Four connectors per machine, 12,000 a year, join 4 mm pipes to the ports of a 30 MPa air compressor. Each port is tapped M10 x 1 for 12.5 mm and drilled 9 mm wide to 14, with a 10 x 14 x 1 copper washer on its face; the pipe ends in a brazed-on olive, 6.6 mm across with a 60 degree cone, from which its tip stands out 1.8 mm, and which is pressed home by an M8 x 1 nut with a 7.5 mm shank. Two of the ports also hold a valve with a 4 mm ball, a 3.8 mm spring and a stop with a 4.8 mm foot: in one the connector must hold the stop's base 5 mm below the port's face, and in the other it must seat the ball at that same depth.

One shape for all four places is simplest to make and can't be mixed up, so the valve's features are in every piece. It is turned from 12 mm hexagon bar in stainless steel 303, hard enough for a ball to close on.

The nose has a 5 mm pocket, 8.5 mm deep, that ends in a 3 mm bore. That step lies 5 mm below the port's face and does both jobs: the stop's foot stands on it, or the ball shuts on its edge. The pocket's mouth opens to 5.6 mm for easy loading.

The other end is tapped M8 x 1 for 7 mm, above a 60 degree seat for the olive. A 4.1 mm socket below the seat keeps the pipe straight while the nut is tightened. The hexagon is 10 mm high to hold this thread.

Gas at 30 MPa pushes the union outwards with 2,450 N, which the thread bears. Even if all of it crossed the thread relief, 8.6 mm outside and 4.1 inside, that would be only 2,450 / 45 = 55 MPa.

The part in OpenSCAD (millimetres):

```openscad
// Union. z = 0 is the face under the hexagon, 1 mm above the port's face; the pipe's end is up.

$fn = 96;

PORT = 10;
PORT_DEPTH = 14;
HEX = 12;
WASHER_T = 1;
STUB = 12;
NOSE = 14.5;
RELIEF_D = 8.6;
RELIEF_L = 2;
CENTRING = 0.5;
UNION_H = 10;
SOCKET_D = 4.1;
SOCKET_END = -2;
CONE_D = 6;
CONE_Z = 1.5;
NUT_THREAD = 8;
NUT_DRILL = 7;
NUT_TAP = 7;
SEAT_D = 3;
POCKET_D = 5;
VALVE_L = 9;
POCKET_MOUTH = POCKET_D + 0.6;
NOSE_RECESS = VALVE_L - (PORT_DEPTH + WASHER_T - NOSE);

// A solid of revolution about z, from [diameter, z] corners.
module turned(profile) {
    rotate_extrude()
        polygon([for (p = profile) [p[0] / 2, p[1]]]);
}

module hexagon(across = HEX) {
    intersection() {
        children();
        cylinder(d = across / cos(30), h = 100, center = true, $fn = 6);
    }
}

THREAD_RELIEF = [[PORT, -RELIEF_L], [RELIEF_D, -RELIEF_L], [RELIEF_D, -CENTRING], [PORT, -CENTRING]];
SHORT_STUB = concat([[RELIEF_D, -STUB], [PORT, 0.7 - STUB]], THREAD_RELIEF, [[PORT, 0]]);
LONG_STUB = concat([[RELIEF_D, -NOSE]], SHORT_STUB);
NUT_SOCKET = [[NUT_THREAD, 0], [NUT_THREAD, -NUT_TAP], [NUT_DRILL, -NUT_TAP], [NUT_DRILL, CONE_Z - UNION_H]];  // below the hexagon's top

function hex_head(height) = [[14, 0], [14, height - 0.7], [11.6, height]];

// Guides a ball, and seats it or its stop.
function valve_nose(bore, recess) = [
    [bore, recess - NOSE],
    [POCKET_D, recess - NOSE],
    [POCKET_D, (POCKET_MOUTH - POCKET_D) / 2 - NOSE],
    [POCKET_MOUTH, -NOSE]
];

function on_cone(d) = [d, CONE_Z + (d - CONE_D) / 2 / tan(30)];

seat = concat(
    [for (p = NUT_SOCKET) [p[0], UNION_H + p[1]]],
    [on_cone(CONE_D), on_cone(SOCKET_D), [SOCKET_D, SOCKET_END], [SEAT_D, SOCKET_END]]
);

hexagon()
    turned(concat(LONG_STUB, hex_head(UNION_H), seat, valve_nose(SEAT_D, NOSE_RECESS)));
```
